Server drive trays stack closely, and each front must be earthed to the next. This part sits on the back of a plastic front frame, carries the earth to the tray below, and lets air pass.

Requirements, with y back from the part's rear plane and z up (mm):
- The frame's rear is at y -1.2 and its underside at z 2.2; its top is recessed to about z 26.5 at the rear, rising to 26.8 at y -23. Nothing may stand above z 27.6.
- The next tray's metal top lies at z 0.4 and slides past along y in both directions. Touch it across at least 90 mm of width.
- Two 2.6 screws clamp the part to the frame's sides: at x -50.6, y -6.5, z 20 and at x 51.4, y -4.5, z 7.7. They also press a stainless strip, earthed on the bay, against the part's outer faces there, at x -50.8 and 51.6.
- Cover the head of a pivot pin at x -47.5, y -16, whose top is at z 27.0.
- Pass 1.4 litres of air a second; the frame is open to it between z 12.7 and 25.8.
- Quantity: 100,000 a year.

One piece of 0.2 stainless 301 strip does the earthing, the screening and the pin's retention. A progressive die suits the quantity, and the inside bends are 1.2 because spring strip is hard.

Eleven fingers, 6.2 wide, hang under the frame. Their free crests reach z 0.03, so the neighbour lifts them by 0.37. Taking 11 mm as the free length, each presses on a rigid top with 3 × 190,000 × 0.0041 × 0.37 / 11³ = 0.65 N. They slope down from the rear, which leads them over the neighbour as the tray goes in. Upturned tips do the same on the way out.

The next tray's top is not rigid, though: it is this same part's leaf, which stands clear of its frame under the crests. The web, of which the holes leave 18 mm in 98, hardly keeps the leaf from tipping, so it tips until its front edge rests on the frame, 0.09 lower in the middle and 0.39 at the ends. Under the crests it sinks by 0.09 × 15 / 23 = 0.06 and 0.39 × 15 / 19 = 0.31, which leaves a lift of 0.31 in the middle and 0.06 at the ends. In the middle, a strip of leaf 9.2 wide on a span of 23 has a stiffness of 3 × 190,000 × 0.0061 × 23 / (15² × 8²) = 5.6 N/mm, against 1.76 for its finger. That leaves about 0.31 × 1.76 × 5.6 / (1.76 + 5.6) = 0.4 N a finger there, but only 0.06 × 1.76 = 0.1 N at the ends, so measure the earth's resistance between two stacked trays before the die is made.

The web has 48 square holes of 5 mm at a pitch of 5.7. The frame covers most of the lowest row, which leaves about 900 mm² open. The top leaf runs forward over the pin's head. Two ears, 6 wide, fold forward along the frame's sides and take the screws through 2.9 holes.

CAD program (FreeCAD, mm):

```python
"""Shield."""

import FreeCAD as App
import Part
from FreeCAD import Vector
from math import radians, sin, tan

HALF = 101.6 / 2
T = 0.8
FOIL, FOIL_R = 0.2, 1.2  # spring strip, and its tightest bend
FLANGE_X = {-1: -HALF, 1: HALF + T}
BODY_X = {side: x - side * FOIL for side, x in FLANGE_X.items()}
LEFT_FIXING = (-6.5, 20)
RIGHT_FIXING = (-4.5, 7.7)
BEZEL_SCREW = dict(d=2.6, head=5.2, rim=0.2, length=8)
BEZEL_ZS = (2.2, 27.4)
SHIELD_TOP, SHIELD_KINK_Y, SHIELD_SLOPE, SHIELD_LIP_Z, WEB_X = 27.6, -15.5, 4, 25.6, 49
LEAF = [(BODY_X[-1], 0), (BODY_X[-1], -18.5, 2), (1.4, -26.3, 300), (53.3, -18.5, 2), (53.3, 0)]
FINGER_COUNT, FINGER_GAP, FINGER_ROOT_Y = 11, 3, -3
FINGER = [(-18, 1), (-15, FOIL / 2), (FINGER_ROOT_Y - 1, BEZEL_ZS[0] - FOIL / 2)]
SHIELD_SECTION = [*FINGER, (-FOIL / 2, BEZEL_ZS[0] - FOIL / 2), (-FOIL / 2, SHIELD_TOP - FOIL / 2),
                  (SHIELD_KINK_Y, SHIELD_TOP - FOIL / 2), (SHIELD_KINK_Y - 8, SHIELD_TOP - FOIL / 2 - 8 * tan(radians(SHIELD_SLOPE)))]
SHIELD_EAR_W, MESH, MESH_R, MESH_PITCH, MESH_COUNT, MESH_AT = 6, 5, 0.5, (5.7, 5.7), (16, 3), (0, 17.3)


def outline(plane, corners):
    """The closed outline through the corners (u, v) or (u, v, radius); the first one is sharp."""
    first = Vector(*corners[0][:2])
    edges, last = [], first
    for before, (u, v, *radius), after in zip(corners, corners[1:], [*corners[2:], corners[0]]):
        corner = Vector(u, v)
        if not radius:
            edges.append(Part.makeLine(last, corner))
            last = corner
            continue
        r = radius[0]
        a = (Vector(*before[:2]) - corner).normalize()
        b = (Vector(*after[:2]) - corner).normalize()
        half = a.getAngle(b) / 2
        start, end = corner + a * (r / tan(half)), corner + b * (r / tan(half))
        middle = corner + (a + b).normalize() * (r / sin(half) - r)
        edges += [Part.makeLine(last, start), Part.Arc(start, middle, end).toShape()]
        last = end
    edges.append(Part.makeLine(last, first))
    face = Part.Face(Part.Wire(edges))
    face.Placement = plane
    return face


def bent(points, t, radius):
    """The section of a sheet whose middle line runs through the points."""
    path = [Vector(*p) for p in points]
    legs = [(b - a).normalize() for a, b in zip(path, path[1:])]
    normals = [Vector(-leg.y, leg.x) for leg in legs]
    sides = []
    for side in (1, -1):
        start = path[0] + normals[0] * (side * t / 2)
        end = path[-1] + normals[-1] * (side * t / 2)
        corners = [(start.x, start.y)]
        for p, m, n in zip(path[1:], normals, normals[1:]):
            c = p + (m + n) * (side * t / 2 / (1 + m.dot(n)))
            inside = side * m.cross(n).z > 0
            corners.append((c.x, c.y, radius if inside else radius + t))
        sides.append([*corners, (end.x, end.y)])
    return sides[0] + sides[1][::-1]


def across(x):
    return App.Placement(Vector(x, 0, 0), App.Rotation(Vector(1, 1, 1), 120))  # u along y, v along z


def level(z):
    return App.Placement(Vector(0, 0, z), App.Rotation())


def comb():
    """(x, y) corners of the comb that the earthing fingers are cut to, left to right."""
    pitch, tip, half = (2 * WEB_X + FINGER_GAP) / FINGER_COUNT, FINGER[0][0], FINGER_GAP / 2
    middles = [(k - FINGER_COUNT / 2) * pitch for k in range(1, FINGER_COUNT)]
    return [c for x in middles for c in ((x - half, tip), (x - half, FINGER_ROOT_Y, 0.5), (x + half, FINGER_ROOT_Y, 0.5), (x + half, tip))]


def shield_ear(side, y):
    return [(side * WEB_X, -FOIL / 2), (BODY_X[side] + side * FOIL / 2, -FOIL / 2), (BODY_X[side] + side * FOIL / 2, y)]


fingers = [(-WEB_X, 0), (-WEB_X, FINGER[0][0]), *comb(), (WEB_X, FINGER[0][0]), (WEB_X, 0)]
blank = outline(level(SHIELD_LIP_Z), fingers).extrude(Vector(0, 0, -30))
blank = blank.fuse(outline(level(SHIELD_LIP_Z), LEAF).extrude(Vector(0, 0, 5))).removeSplitter()

opening = Part.makeBox(MESH, FOIL, MESH, Vector(MESH_AT[0] - MESH / 2, -FOIL, MESH_AT[1] - MESH / 2))
opening = opening.makeFillet(MESH_R, [e for e in opening.Edges if abs(e.tangentAt(e.FirstParameter).y) > 0.9])
mesh = [
    opening.translated(Vector((i - (MESH_COUNT[0] - 1) / 2) * MESH_PITCH[0], 0, (j - (MESH_COUNT[1] - 1) / 2) * MESH_PITCH[1]))
    for i in range(MESH_COUNT[0])
    for j in range(MESH_COUNT[1])
]
shield = outline(across(-60), bent(SHIELD_SECTION, FOIL, FOIL_R)).extrude(Vector(120, 0, 0)).common(blank).cut(mesh)

# Ears, clamped by the bezel's screws
for side, (y, z) in ((-1, LEFT_FIXING), (1, RIGHT_FIXING)):
    x = BODY_X[side] + side * FOIL / 2
    low, high = z - SHIELD_EAR_W / 2, z + SHIELD_EAR_W / 2
    ear = outline(level(low), bent(shield_ear(side, y), FOIL, FOIL_R)).extrude(Vector(0, 0, SHIELD_EAR_W))
    tip = outline(across(x - FOIL / 2), [(y, low), (y, high), (y - 3, high, 2), (y - 3, low, 2)]).extrude(Vector(FOIL, 0, 0))
    bore = Part.makeCylinder((BEZEL_SCREW["d"] + 0.3) / 2, 2 * FOIL, Vector(x - FOIL, y, z), Vector(1, 0, 0))
    shield = shield.fuse(ear).fuse(tip).cut(bore)

result = shield.removeSplitter()
Part.show(result)
```
